The underside of a bench-top gel light needs a closing plate, 2,000 a year, which covers the electrics, carries four stick-on feet (10 mm across, 3 mm high, at x ±84, y ±96 from the housing's centre) and backs the thin floor above it, through which a leaning hand presses 50 N. It sits 1 mm deep in an opening 205 mm square with 17.5 mm corner radii, against four posts tapped M3 at x ±91, y ±91; two warm lamp bays that need air lie above it from x -65 to 65, y 53 to 71 and -86 to -68. It gets wiped with water and 70% ethanol, and its weight must help to keep the unit from tipping over the front feet when the raised lid is pushed with 4.4 N, 198 mm above the bench, against which the rest of the base supplies only 630 N mm.

Weight decides the material. The push gives 4.4 x 198 = 870 N mm, so the plate must add at least 240. In 2 mm DC01 steel it weighs 0.63 kg and adds 0.63 x 9.81 x 96 = 590 N mm. Aluminium of the same thickness would add about 200, and the unit would tip.

If the plate carried the 50 N alone between its posts, the section through the slots would see 50 x 182 / 4 / (170 x 2² / 6) = 20 MPa on average, low for this steel.

The part is flat, so it is laser cut without tooling. The outline is 204.2 mm square with 17.1 mm corners, which leaves 0.4 mm all round at the opening's mouth. Along each bay run 16 slots, 3 x 17 mm at 8 mm pitch, with 5 mm webs between them. Four plain 3.4 mm holes clear the M3 screws; pan heads 2.4 mm high stay off the bench behind the 3 mm feet.

Powder coating follows cutting and deburring, so the cut edges are covered against rust too.

CAD program (CadQuery, mm):

```python
"""Bottom plate."""

import cadquery as cq

BASE = 210
BASE_R = 20
WALL = 2.5
WELL = 120
WELL_Y = -7.5
POST = 91
PLATE_T = 2
PLATE_GAP = 0.4
VENTS, VENT_PITCH, VENT_W, VENT_L = 16, 8, 3, 17
CLEAR = 3.4
SIDES = (-1, 1)
POSTS = [(i * POST, j * POST) for i in SIDES for j in SIDES]

inset = WALL + PLATE_GAP
plate = (
    cq.Workplane("XY")
    .box(BASE - 2 * inset, BASE - 2 * inset, PLATE_T, centered=(True, True, False))
    .edges("|Z")
    .fillet(BASE_R - inset)
    .faces(">Z")
    .workplane(origin=(0, WELL_Y, 0))
    .rarray(VENT_PITCH, WELL + VENT_L - VENT_W, VENTS, 2)
    .slot2D(VENT_L, VENT_W, 90)
    .cutThruAll()
    .faces(">Z")
    .workplane(origin=(0, 0, 0))
    .pushPoints(POSTS)
    .hole(CLEAR)
)

result = plate
```
